Design the outer half of a hollow toy wheel that rolls on hard floors. The toy has two alike, so 200,000 a year.

All x are along the axle from the toy's middle. The inner half ends at x = 41.5 with a rim 80 across. From that rim a ring stands out to x = 43.1, between radii 37.8 and 38.9, and on its end runs a fine ridge 0.35 high. The axle stops inside the inner half, whose hub ends at x = 45. The toy's carton allows x = 77 at most.

A dog may pull the wheel outward with 70 N, and the toy may fall 0.8 m onto it with 2.5 J. It is rinsed in warm water, so the inside should stay dry. The pet should find nothing to unscrew or pick at.

A continuous ultrasonic weld closes the wheel without any fastener, and the ring's ridge is there to melt. So this half has a step of 38.95 radius that slips over the ring. Its edge starts at x = 41.75, 0.25 short of the rim; the weld melts the ridge and shuts that gap. If the fused line is 0.4 wide it covers about 100 mm², and a 70 N pull makes 0.7 MPa. Tightness and the fall are to be tested.

The shell is ABS, injection moulded along the axle, with a wall of about 1.5. Toward the seam it thickens to about 2.2, of which the step leaves about 1 outside the ring. The tread falls away from the seam to a dished face with a central bulge, which ends at x = 69.

Fifteen round-nosed studs lie along the axle, so they release from the mould. They are hollow, to keep the wall even. With their draft they reach 39.2 radius, 0.8 less than the rim, so the wheel still rolls smoothly on a flat floor.

The part in build123d (millimetres):

```python
"""Outer wheel shell."""

import math
from build123d import *

DRAFT = 0.75
SLOPE = math.tan(math.radians(DRAFT))
WHEEL_R, WHEEL_WALL = 40.0, 1.5
SEAM_X = 41.5
RIM_X = 60.3
TIP_X = 69.0
RIM_R = 29.8
TREAD = [(SEAM_X, WHEEL_R), (47.0, 39.3), (52.5, 37.1), (57.0, 33.7), (RIM_X, RIM_R)]
BULGE = [(RIM_X, RIM_R), (60.6, 24.5), (62.7, 18.3), (65.6, 12.0), (68.0, 6.3), (TIP_X, 0.0)]
TREAD_IN = [(SEAM_X, 37.8), (46.7, 37.4), (51.8, 35.8), (56.0, 32.6), (RIM_X - WHEEL_WALL, 29.3)]
BULGE_IN = [(RIM_X - WHEEL_WALL, 29.3), (59.1, 24.2), (61.3, 17.7), (64.2, 11.4), (66.6, 5.8), (TIP_X - WHEEL_WALL, 0.0)]
STUDS, STUD_R, STUD_CIRCLE, STUD_X = 15, 4.2, 34.9, 54.7
STEP_R, STEP_H = 38.95, 1.6  # the welded step joint
DIRECTOR_H = 0.35
WELD_FALL = 0.25  # the halves are drawn resting on the director; the weld melts it and shuts this gap in the tread


def rod(radius, x0, x1, y=0.0, z=0.0):
    """A cylinder along X."""
    with BuildPart() as body:
        with BuildSketch(Plane.YZ.offset(x0)):
            with Locations((y, z)):
                Circle(radius)
        extrude(amount=x1 - x0)
    return body.part


def outer_half(tread, bulge):
    with BuildPart() as body:
        with BuildSketch():
            with BuildLine():
                Spline(tread, tangents=((1, -2 * SLOPE), (0.55, -0.85)))
                Spline(bulge, tangents=((-0.08, -1), (0, -1)), tangent_scalars=(1, 1))
                Polyline(bulge[-1], (SEAM_X, 0), tread[0])
            make_face()
        revolve(axis=Axis.X)
    return body.part


def studs(radius):
    """Round-nosed bars along the axle; where they sink into the tread they show as teardrops."""
    with BuildPart() as stud:
        with BuildSketch():
            with BuildLine():
                CenterArc((STUD_X, STUD_CIRCLE), radius, 0, -90)
                root = SEAM_X + STEP_H + 1
                Polyline((STUD_X, STUD_CIRCLE - radius), (root, STUD_CIRCLE - radius - (STUD_X - root) * SLOPE), (root, STUD_CIRCLE), (STUD_X + radius, STUD_CIRCLE))
            make_face()
        revolve(axis=Axis((0, STUD_CIRCLE, 0), (1, 0, 0)))
    return [stud.part.rotate(Axis.X, 90 + k * 360 / STUDS) for k in range(STUDS)]


with BuildPart() as shell:
    add(outer_half(TREAD, BULGE))
    add(studs(STUD_R))
    add(outer_half(TREAD_IN, BULGE_IN), mode=Mode.SUBTRACT)
    add(studs(STUD_R - WHEEL_WALL), mode=Mode.SUBTRACT)
    add(rod(STEP_R, SEAM_X, SEAM_X + STEP_H + DIRECTOR_H), mode=Mode.SUBTRACT)
    split(bisect_by=Plane.YZ.offset(SEAM_X + WELD_FALL))

result = shell.part
```
